Behind a servo motor's rear bell lie its resolver and a bundle of plugs and leads. Design the lid over them, which also carries both cable receptacles. Lengths run rearward from the bell's rear face; x and y from the shaft, y up.

The bell's rear face is bare metal, 59.5 mm wide, and reaches from y = −29.75 to 41.8, with 4.5 mm bevels at its lower corners and a 2 mm rim round a room that ends at y = 34.3. It offers M3 threads at (±24.2, 14.5) and (±13, −24.2), and 2.5 mm dowels at (±25, 0) that stand out 3.5 mm. A 2 mm sponge gasket lies between and wants 35% squeeze. Resolver and cap fill a 30 mm circle back to 20.4 mm; leads loop beside them to 25 mm.

Two plastic risers, 24.8 mm square, sit on top at x = ±16, y = 38, centred 14.3 mm back. Each has a 15.7 mm spigot 1.5 mm long, a 19 × 1.5 mm sealing ring, and four M2.5 screws on a 19.8 mm square that reach 3.8 mm into the lid.

The lid must be earthed through the bell. IP65, 10,000 a year.

A thin box with many bosses, wanted 10,000 times a year, is a die casting. I take A380 with 1.5 mm walls, and mill the gasket face, riser seats and ports before powder coating. Collars, gasket face, seats and threads are masked from the powder.

Sponge can't set its own squeeze, so a 4.8 mm collar round each M3 screw stands 1.3 mm proud and stops on the bell: 2 mm of gasket becomes 1.3. The bare collars also earth the lid.

Water must not follow the receptacle screws inside. Their holes end 5.4 mm below the seat, at y = 32.6, while the room's roof lies at 31, so they stay blind. Under each port the roof rises by 4 mm, so that the 16 mm bore breaks through thin metal. Each seat has a groove 1.15 mm deep for its ring.

A hollow rib, 7 mm wide outside, stands between the seats. The cover screws' heads sink into the rear face. The dowels enter free holes, so the lid lifts straight off.

The part in build123d (millimetres):

```python
"""Rear cover. Z runs rearward from its gasket face, which lies 1.3 mm behind the bell's rear face; Y is up."""

import functools
import math
from build123d import *

FRAME = 59.5  # across the lid and the bell
HALF = FRAME / 2  # also the height of the axis
STOCK = 0.5  # on cast faces that are machined
DRAFT = 1  # outside
CAST_R, ROOT_R = 2, 0.8  # inside corners along the pull, and at the floor of a pocket
LEAD_IN = 0.5
GLAND_W, GLAND_DEPTH = 2, 1.15  # O-ring groove, 23% squeeze
DOWEL_FREE = 2.53
M3_CLEAR = 3.4
M25 = 2.5
M25_PITCH = 0.45
M3_COUNTERBORE, M3_SUNK = 6.2, 3.1
DRILL_PAST = 1.5  # beyond a blind thread
DOWEL_DRILL, DOWEL_ROOM = 2.35, 0.6  # a dowel's hole is reamed so far past its end, and drilled as far again
FOOT_CORNER = 4.5  # lower bevels
BOSS_D, SMALL_BOSS_D, ROOM_FOOT_R = 7.5, 6, 6.5
GASKET_SQUEEZED = 1.3
COVER_L = 26
COVER_WALL = 1.5
COVER_CORE_DRAFT = 1.5
COVER_ROOM_TOP = 31  # deep enough to keep the connector screws' holes blind
VAULT_W, VAULT_H = 17, 4  # the roof rises under each port
STOP_D = 4.8  # a collar round each screw stands on the bell and sets the gasket's squeeze
COVER_SCREW_OUT = 24.2
COVER_SCREW_Y = 14.5
COVER_SCREW_X = 13
COVER_DOWELS, COVER_DOWEL_IN = [(25, 0), (-25, 0)], 2.2
PAD_Y = 38  # the risers' seats
PAD_CORNER = 1
RIB_W, RIB_TOP = 7, 42.2
RIB_HOLLOW_W, RIB_HOLLOW_TOP = 4.2, 38.5
PORT_X = 16
PORT_D, PORT_DEPTH, PORT_CHAMFER = 16, 8, 0.4
RING_D = 19  # bore of the sealing rings above and below the risers
GLAND_BORE = RING_D - 0.2
RISER_H = 13.7
PLUG_PITCH = 19.8  # M23 receptacle flange
PLUG_TAP, PLUG_DRILL_PAST = 4.6, 0.8
MIN = (Align.CENTER, Align.CENTER, Align.MIN)


def tan(degrees):
    return math.tan(math.radians(degrees))


def square_of(x, y):
    return [(x, y), (-x, y), (-x, -y), (x, -y)]


COVER_SCREWS = [(side * x, y) for x, y in ((COVER_SCREW_OUT, COVER_SCREW_Y), (COVER_SCREW_X, -COVER_SCREW_OUT)) for side in (1, -1)]
PLUG_HOLES = square_of(PLUG_PITCH / 2, PLUG_PITCH / 2)


def blind_holes(plane, places, d, depth, drill=None, past=DRILL_PAST):
    """Holes into the plane's face. A tapped one is drawn at its major diameter, with the tap drill's hole beyond."""
    with Locations(plane), Locations(*places):
        Cylinder(d / 2, depth, align=(Align.CENTER, Align.CENTER, Align.MAX), mode=Mode.SUBTRACT)
        if drill:
            Cylinder(drill / 2, depth + past, align=(Align.CENTER, Align.CENTER, Align.MAX), mode=Mode.SUBTRACT)


def dowel_holes(plane, places, d, dowel_in):
    blind_holes(plane, places, d, dowel_in + DOWEL_ROOM)
    blind_holes(plane, places, DOWEL_DRILL, dowel_in + 2 * DOWEL_ROOM)


def front_face(z):
    """A face that looks forward; its x and y are given by behind()."""
    return Plane((0, 0, z), x_dir=(1, 0, 0), z_dir=(0, 0, -1))


def behind(places):
    return [(x, -y) for x, y in places]


def sharp_corners(sketch):
    """The corners at which two edges of a sketch meet at an angle."""
    ends = [(e.position_at(t), e.tangent_at(t)) for e in sketch.edges() for t in (0, 1)]
    ways = lambda corner: [way for place, way in ends if (place - Vector(corner)).length < 1e-4]
    return [v for v in sketch.vertices() if len(ways(v)) == 2 and ways(v)[0].cross(ways(v)[1]).length > 0.05]


def cored(section, mouth, floor, angle):
    """The steel that forms a pocket from its mouth to its floor: drafted, and rounded at its tip."""
    with BuildPart(mode=Mode.PRIVATE) as steel:
        extrude(section.moved(Pos(0, 0, mouth)), amount=floor - mouth)
        draft([f for f in steel.faces() if abs(f.normal_at().Z) < 0.1], Plane((0, 0, mouth), z_dir=(0, 0, floor - mouth)), angle)
        fillet(steel.edges().group_by(Axis.Z)[-1 if floor > mouth else 0], ROOT_R)
    return steel.part


def room_section(half, roof, roof_r, small_bosses, rib=False):
    """The room inside the cover, under a roof given from its corner inward, less the bosses on its walls."""
    with BuildSketch() as room:
        Polygon((half, -half), *roof, *[(-x, y) for x, y in reversed(roof)], (-half, -half), align=None)
        fillet(room.vertices().group_by(Axis.Y)[0], ROOM_FOOT_R)
        fillet([v for v in sharp_corners(room) if abs(v.X) > half - 0.01], roof_r)
        for places, d in ((COVER_SCREWS, BOSS_D), (small_bosses, SMALL_BOSS_D)):
            with Locations(*[Pos(x, y) * Rot(0, 0, 90 * round(math.degrees(math.atan2(y, x)) / 90)) * Pos(BOSS_D / 2, 0) for x, y in places]):
                SlotCenterToCenter(BOSS_D, d, mode=Mode.SUBTRACT)
        if rib:
            with Locations((0, RIB_HOLLOW_TOP / 2)):
                SlotOverall(RIB_HOLLOW_TOP, RIB_HOLLOW_W, rotation=90)
        fillet(sharp_corners(room), CAST_R)
    return room.sketch


def cover_outline(inset, pad, rib_half, rib_top):
    half, foot = HALF - inset, HALF - FOOT_CORNER - inset / 2
    right = [(foot, -half), (half, -foot), (half, pad - PAD_CORNER - STOCK), (half - PAD_CORNER, pad), (rib_half, pad), (rib_half - 0.3, rib_top)]
    return right + [(-x, y) for x, y in reversed(right)]


COVER_MOUTH = -GASKET_SQUEEZED - STOCK  # as cast


@functools.cache
def rear_cover_casting():
    lean, foot, crown = (COVER_L - COVER_MOUTH) * tan(DRAFT), VAULT_W / 2, VAULT_W / 2 - VAULT_H
    vault = [(PORT_X + dx, COVER_ROOM_TOP + dy) for dx, dy in ((foot, 0), (crown, VAULT_H), (-crown, VAULT_H), (-foot, 0))]
    room = room_section(HALF - COVER_WALL, [(HALF - COVER_WALL, COVER_ROOM_TOP), *vault], CAST_R, COVER_DOWELS, rib=True)
    with BuildPart() as cover:
        for z, inset in ((COVER_MOUTH, 0), (COVER_L, lean)):
            with BuildSketch(Plane.XY.offset(z)):
                Polygon(*cover_outline(inset, PAD_Y + 0.3 + lean - inset, RIB_W / 2 + 0.6 + lean - inset, RIB_TOP - inset), align=None)
        loft(ruled=True)
        chamfer(cover.edges().group_by(Axis.Z)[-1], LEAD_IN / 2)
        add(cored(room, COVER_MOUTH, COVER_L - COVER_WALL, COVER_CORE_DRAFT), mode=Mode.SUBTRACT)
    return cover.part


def pad_plane(side):
    return Plane((side * PORT_X, PAD_Y, COVER_L / 2), x_dir=(-1, 0, 0), z_dir=(0, 1, 0))


with BuildPart() as cover:
    add(rear_cover_casting())
    split(bisect_by=Plane.XY)
    with Locations(*[(x, y, -GASKET_SQUEEZED) for x, y in COVER_SCREWS]):
        Cylinder(STOP_D / 2, GASKET_SQUEEZED, align=MIN)
    for side in (1, -1):
        with Locations((side * (RIB_W + FRAME) / 2, PAD_Y + RISER_H / 2, COVER_L / 2)):
            Box(FRAME, RISER_H, 2 * COVER_L, mode=Mode.SUBTRACT)
        with BuildSketch(pad_plane(side)):  # groove of the sealing ring
            Circle(GLAND_BORE / 2 + GLAND_W)
            Circle(GLAND_BORE / 2, mode=Mode.SUBTRACT)
        extrude(amount=-GLAND_DEPTH, mode=Mode.SUBTRACT)
        with Locations(pad_plane(side)):
            CounterSinkHole(PORT_D / 2, PORT_D / 2 + PORT_CHAMFER, PORT_DEPTH, 90)
        blind_holes(pad_plane(side), PLUG_HOLES, M25, PLUG_TAP, M25 - M25_PITCH, PLUG_DRILL_PAST)
    with Locations(Plane.XY.offset(COVER_L)), Locations(*COVER_SCREWS):
        CounterBoreHole(M3_CLEAR / 2, M3_COUNTERBORE / 2, M3_SUNK)
    dowel_holes(front_face(0), behind(COVER_DOWELS), DOWEL_FREE, COVER_DOWEL_IN)

result = cover.part
```
